- The moving jaw of a small gripper that holds a plastic sprue, 7 mm thick, and carries a 0.5 kg runner by it.
- Datum: tip of the air cylinder's rod, drawn in. The rod has an M6 thread 16 mm long and moves 20 mm.
- A fixed flat jaw stands 29 mm in front of that tip.
- A thin lock nut, 3 mm, shares the thread.
- The cylinder presses with 100 N. The sprue is warm and lies across the rod's axis.
- Thinner sprues should be held too, and the jaws should open as wide as the stroke allows.
- Millions of closings over the machine's life; 200 a year.

To grip thin sprues the pad must just reach the fixed jaw at full stroke. The jaw is 29 mm from the rod's tip and the stroke is 20 mm, so the pad's face belongs 9 mm ahead of the tip. A pad 20 mm long then takes 11 mm of the rod's thread and leaves room for the lock nut behind it. Open, the mouth is the full 20 mm.

The full thread is 13.5 mm deep, so the rod never bottoms and the nut, not the end of the thread, sets the pad's place. The drill stops 3.5 mm short of the face.

A 16 mm flat face gives the sprue a 16 mm line of contact. With 100 N and a friction of 0.2 on both sides, the jaws hold 40 N against a weight of 5 N.

Being round, the pad may sit at any angle on its thread. But the rod turns in its cylinder, and a plain round gives a spanner no hold: the lock nut couldn't be tightened firmly against it and the pad would work loose. So it has two flats, 13 mm across and 6 mm long, at the threaded end; they leave 3.5 mm of steel beside the M6 thread and the gripping face whole. It is turned and milled from C45, which wears slowly, and blackened.

The part in FreeCAD (millimetres):

```python
"""Gripper pad. Its origin is the middle of the threaded end, 11 mm behind the tip of the rod; Z points to the fixed jaw."""

import FreeCAD as App
import Part
from FreeCAD import Vector

PITCH = {3: 0.5, 4: 0.7, 5: 0.8, 6: 1, 8: 1.25, 10: 1.5}  # ISO 261, coarse
CYLINDER = {16: dict(thread=(6, 1))}
PAD_L = 20
PAD_D = 16
PAD_THREAD_L = 13.5
PAD_FLATS = 13
PAD_FLATS_L = 6


def blind_thread(size, depth):
    """The cutter for a blind thread along Z from the origin: the thread and its longer core hole."""
    pitch = PITCH[size]
    thread = Part.makeCylinder(size / 2, depth)
    core = Part.makeCylinder(round(size - pitch + 0.01, 1) / 2, depth + 3 * pitch)
    return thread.fuse(core).removeSplitter()


pad = Part.makeCone(PAD_D / 2 - 0.5, PAD_D / 2, 0.5)
pad = pad.fuse(Part.makeCylinder(PAD_D / 2, PAD_L - 0.5, Vector(0, 0, 0.5))).removeSplitter()
pad = pad.cut(blind_thread(CYLINDER[16]["thread"][0], PAD_THREAD_L))

for x in (-PAD_D / 2, PAD_D / 2):  # flats for a spanner, to hold the pad while its lock nut is tightened
    width = PAD_D - PAD_FLATS
    corner = Vector(x - width / 2, -PAD_D / 2, -PAD_FLATS_L)
    pad = pad.cut(Part.makeBox(width, PAD_D, 2 * PAD_FLATS_L, corner))

result = pad.removeSplitter()
Part.show(result)
```
